The suction fan of a window cleaning robot needs its bladed wheel. Heights are from the top of the plate that carries the fan's inlet.

- Duty: about 3.3 kPa at 23,000 rpm with 1.4 l/s, and 5 kPa at 28,000 rpm. It turns anticlockwise seen from above. Air enters from below.
- Motor shaft, from above: 3 mm, with a flat 1 mm from its axis. A 7.4 mm collar faces down at 10.8 mm. An M3 thread runs from 4.5 mm down to -2 mm, for a 7 mm washer and a lock nut.
- A separate ring with an 18 mm eye will close the blades from below. Its inner face lies at 2.4 mm, and it will get 0.4 mm grooves to match the blade ends.
- The housing's tongues stand at radius 32 mm. Screw heads above reach down to 11.4 mm.
- Air is damp. 100,000 a year.

Pressure sets the diameter. At 62 mm and 23,000 rpm the rim runs at 74.7 m/s, and ½ x 1.2 x 74.7² is 3.3 kPa; 28,000 rpm give 5 kPa. That leaves 1 mm to the tongues.

The wheel is moulded in polycarbonate. At 91 m/s a plain disc with a small bore sees about 8 MPa, and the blades add to that, still far below its strength.

A back plate of 1.5 mm carries nine blades, curved backward by 60° from radius 10.2 to 30.1 mm. They are 1.4 mm thick at the root and taper by 0.6° a side to leave the mould. They reach 0.4 mm into the ring's grooves, where they can be welded. Blades open on one side need no cores.

The hub is 7.4 mm across and 7.3 mm long, so the washer bears below the top of the thread. Its D-shaped bore is 0.02 mm under size and grips the shaft. The back plate passes the screw heads by 0.6 mm.

The model, in CadQuery:

```python
"""Impeller. The top of the plate that carries the fan's inlet is at z = 33. At 23,000 rpm its rim runs at 75 m/s: 3.1 kPa at the rim and 0.4 more in the volutes, less 0.2 in the ducts, give 3.3 kPa; 28,000 rpm give 5 kPa.
It is pressed on the shaft's flat, and clamped at 8 MPa between a collar and a washer. Then it is balanced to G6.3 on its own motor, by milling the shroud's edge."""

import math
import cadquery as cq

DEEP_DRAFT = 0.6  # tall ribs, bosses and bores
IMPELLER_D, EYE_D, BLADES, BLADE_T, SHROUD_Z, SHROUD_T, BACK_Z, BACK_T, BLADE_SINK = 62, 18, 9, 1.4, 34, 1.4, 42.3, 1.5, 0.4
FAN_SHAFT_D = 3
FAN_SHAFT_FLAT = 1
FAN_SHAFT_Z = 36.5
WASHER_D = 7


def tan(degrees):
    return math.tan(math.radians(degrees))


def polar(r, degrees):
    return r * math.cos(math.radians(degrees)), r * math.sin(math.radians(degrees))


def lead_in(d, z, way, size=0.3):
    """The chamfer at the mouth of a bore that runs from z along `way`."""
    r, depth = d / 2 + size, size + 0.1
    return cq.Workplane(obj=cq.Solid.makeCone(r, r - depth, depth, cq.Vector(0, 0, z), cq.Vector(0, 0, way)))


def blade_outline(z, inset=0):
    """A blade's section at z, with all its sides moved in by `inset`."""
    r0, r1 = EYE_D / 2 + 1.2, IMPELLER_D / 2 - 0.9
    line = cq.Edge.makeThreePointArc(
        cq.Vector(*polar(r0, 0)), cq.Vector(*polar((r0 + r1) / 2, -36)), cq.Vector(*polar(r1, -60))
    )
    sides = []
    for side in (-1, 1):
        points = []
        for t, shift in ((0, inset), (0.5, 0), (1, -inset)):
            along = line.tangentAt(t)
            across = along.cross(cq.Vector(0, 0, side * (BLADE_T / 2 - inset)))
            p = line.positionAt(t) + along * shift + across
            points.append((p.x, p.y))
        sides.append(points)
    a, b = sides
    return (
        cq.Workplane("XY", origin=(0, 0, z))
        .moveTo(*a[0])
        .threePointArc(a[1], a[2])
        .lineTo(*b[2])
        .threePointArc(b[1], b[0])
        .close()
        .val()
    )


def blades(z0, z1):
    """Backward-curved blades, for a fan that turns anticlockwise seen from above."""
    inset = abs(z1 - z0) * tan(DEEP_DRAFT)
    blade = cq.Workplane(obj=cq.Solid.makeLoft([blade_outline(z0), blade_outline(z1, inset)]))
    return [blade.rotate((0, 0, 0), (0, 0, 1), 360 * k / BLADES) for k in range(BLADES)]


def d_shaft(d, z0, z1):
    flat = FAN_SHAFT_FLAT + (d - FAN_SHAFT_D) / 2
    y = math.sqrt((d / 2) ** 2 - flat**2)
    return (
        cq.Workplane("XY", origin=(0, 0, z0))
        .moveTo(flat, y)
        .threePointArc((-d / 2, 0), (flat, -y))
        .close()
        .extrude(z1 - z0)
    )


top = BACK_Z + BACK_T
impeller = (
    cq.Workplane("XZ")
    .polyline([
        (0, FAN_SHAFT_Z),
        (WASHER_D / 2 + 0.2, FAN_SHAFT_Z),
        (WASHER_D / 2 + 0.3, BACK_Z),
        (IMPELLER_D / 2, BACK_Z),
        (IMPELLER_D / 2, top),
        (0, top),
    ])
    .close()
    .revolve(360, (0, 0, 0), (0, 1, 0))
    .edges(cq.selectors.RadiusNthSelector(1))
    .fillet(1.2)
    .edges("<Z")
    .fillet(0.2)
)
for blade in blades(BACK_Z, SHROUD_Z + SHROUD_T - BLADE_SINK):
    impeller = impeller.union(blade)
impeller = impeller.cut(d_shaft(FAN_SHAFT_D - 0.02, FAN_SHAFT_Z, top)).cut(lead_in(FAN_SHAFT_D, top, -1))

result = impeller
```
